Fixtures bolt to this work surface while a needle lays glue on the parts. Datum: the middle of the saddle that carries it, z 0 at the top of its four posts; y rearward.

The posts are 16 across, at x ±62, y ±46, and take M5 screws from above. Two 6 mm dowels stand 4.5 proud at x ±62, y 0. The needle covers x ±200 and y -88 to +262, and at its lowest should just touch the surface, at z 8. Our fixtures use M5 screws on a 50 mm grid and two 6 mm pins 300 apart in x, each in the middle of a grid square. They weigh up to 10 kg with the part and may sit anywhere. The columns beside it are at x ±302. It moves at 500 mm/s, and glue gets wiped off it daily. We need 200 a year.

The needle's field sets the outline. It reaches much further behind the saddle than ahead of it, so the table is 416 x 430 mm with its middle 67 mm behind the saddle's. Centred, the needle would run 47 mm off the rear edge.

It is 6061 plate, faced on both sides to 8 mm, which gives the fixtures' M5 screws 8 mm of thread in an 8 x 8 grid. Two 6 H7 holes take the pins. The dowel holes underneath are blind, so glue cannot run in, and the mounting screws sink flush. Thread and screw holes are chamfered at the top for wiping, and the plate is anodised black. Its outer edges have a 0.5 mm chamfer all round, top and bottom: a hand wipes over them daily, and sharp ones could cut it, the more so on a table that moves at 500 mm/s.

The price is a rear overhang of 236 mm. With all 10 kg on that edge it bends Fa²(a + b)/3EI, about 0.5 mm, with b the 92 mm between the posts; spread over the table, about 0.1 mm. A thicker plate would raise the surface above the needle's lowest point.

CAD program (build123d, mm):

```python
"""Table. The origin is the middle of its top face, 67 behind the brief's datum and 8 above it."""

from itertools import product as combinations
from build123d import *

CLEARANCE = {2.5: 2.9, 3: 3.4, 4: 4.5, 5: 5.5, 6: 6.6, 8: 9}
COUNTERBORE = {2.5: 5.1, 3: 6.2, 4: 7.8, 5: 9.5}
LEAD_IN = 0.5
EDGE_BREAK = 0.2                        # on the mouths of the thread and screw holes
OUTER_EDGE = 0.5                        # chamfer round the plate, top and bottom, where a hand wipes
TABLE_SIZE = (416, 430, 8)
TABLE_OFFSET = 67
POST_AT = (62, 46)
TABLE_GRID, TABLE_COUNT, TABLE_PIN_X = 50, 8, 150
TABLE_DOWEL, TABLE_DOWEL_IN = (6, 18), 4.5
UP = (0, 0, 1)
DOWN = (0, 0, -1)
RIGHT = (1, 0, 0)
BACK = (0, 1, 0)


def pm(half, middle=0):
    return (middle - half, middle + half)


def grid(*values):
    """Every combination of the coordinates; each is a number or several."""
    return list(combinations(*[v if isinstance(v, (tuple, list)) else (v,) for v in values]))


def row(first, pitch, count):
    return [first + pitch * k for k in range(count)]


def facing(way, points):
    """Places on a face that looks this way: a screw's head stands there, and its hole runs in from there."""
    return [Plane(point, z_dir=way).location for point in points]


def patch(xs, ys, radius=0, mode=Mode.ADD):
    with Locations((sum(xs) / 2, sum(ys) / 2)):
        size = abs(xs[1] - xs[0]), abs(ys[1] - ys[0])
        RectangleRounded(*size, radius, mode=mode) if radius else Rectangle(*size, mode=mode)


def outline(points):
    """A sketch through corners (x, y) or (x, y, radius)."""
    area = sum(a[0] * b[1] - a[1] * b[0] for a, b in zip(points, [*points[1:], points[0]]))
    with BuildSketch() as sketch:
        Polygon(*[p[:2] for p in (points if area > 0 else points[::-1])], align=None)
        for x, y, radius in (p for p in points if len(p) == 3):
            fillet(sketch.vertices().sort_by_distance((x, y, 0))[0], radius)
    return sketch.sketch


def rounded(xs, ys, radius):
    with BuildSketch() as sketch:
        patch(xs, ys, radius)
    return sketch.sketch


def along(axis, sketch, span, mode=Mode.ADD):
    """Extrudes over a span of x (sketch in y, z), y (sketch in x, z) or z (sketch in x, y)."""
    plane, way = {"x": (Plane.YZ.offset(span[0]), RIGHT), "y": (Plane.XZ.offset(-span[0]), BACK), "z": (Plane.XY.offset(span[0]), UP)}[axis]
    extrude(plane * sketch, amount=span[1] - span[0], dir=way, mode=mode)


def turn(profile, mode=Mode.ADD):
    """Revolves corners (radius, z) about z."""
    revolve(Plane.XZ * outline(profile), Axis.Z, mode=mode)


def sink(places, profile):
    """Cuts a hole at each place; profile: its (diameter, depth) from the mouth down."""
    with BuildPart() as tool:
        turn([(0, 0), *[(d / 2, -depth) for d, depth in profile], (0, -profile[-1][1])])
    with Locations(*places):
        add(tool.part, mode=Mode.SUBTRACT)


def tap_open(places, size, depth):
    """A through thread that stays empty, with its mouth countersunk."""
    sink(places, [(size + 2 * EDGE_BREAK, 0), (size, EDGE_BREAK), (size, depth)])


def bore(places, diameter, depth):
    """A reamed or bored H7 seat with its lead-in."""
    sink(places, [(diameter + 2 * LEAD_IN, 0), (diameter, LEAD_IN), (diameter, depth)])


def dowel_hole(places, diameter, depth):
    """A blind reamed hole, and the drill's run-out under it."""
    sink(places, [(diameter + 2 * LEAD_IN, 0), (diameter, LEAD_IN), (diameter, depth), (diameter - 0.2, depth), (diameter - 0.2, depth + 0.6)])


TABLE_SCREWS = grid(pm(POST_AT[0]), pm(POST_AT[1], -TABLE_OFFSET), 0)

lines = row(-TABLE_GRID * (TABLE_COUNT - 1) / 2, TABLE_GRID, TABLE_COUNT)
with BuildPart() as table:
    along("z", rounded(pm(TABLE_SIZE[0] / 2), pm(TABLE_SIZE[1] / 2), 2), (-TABLE_SIZE[2], 0))
    chamfer(table.edges().filter_by(Plane.XY), OUTER_EDGE)                   # before the holes, so that it takes the outer edges only
    sink(facing(UP, TABLE_SCREWS), [(COUNTERBORE[5] + 2 * EDGE_BREAK, 0), (COUNTERBORE[5], EDGE_BREAK), (COUNTERBORE[5], 5), (CLEARANCE[5], 5), (CLEARANCE[5], TABLE_SIZE[2])])
    tap_open(facing(UP, grid(lines, lines, 0)), 5, TABLE_SIZE[2])
    bore(facing(UP, grid(pm(TABLE_PIN_X), 0, 0)), 6, TABLE_SIZE[2])          # for a fixture's pins
    dowel_hole(facing(DOWN, grid(pm(POST_AT[0]), -TABLE_OFFSET, -TABLE_SIZE[2])), TABLE_DOWEL[0], TABLE_DOWEL_IN + 0.5)

result = table.part
```
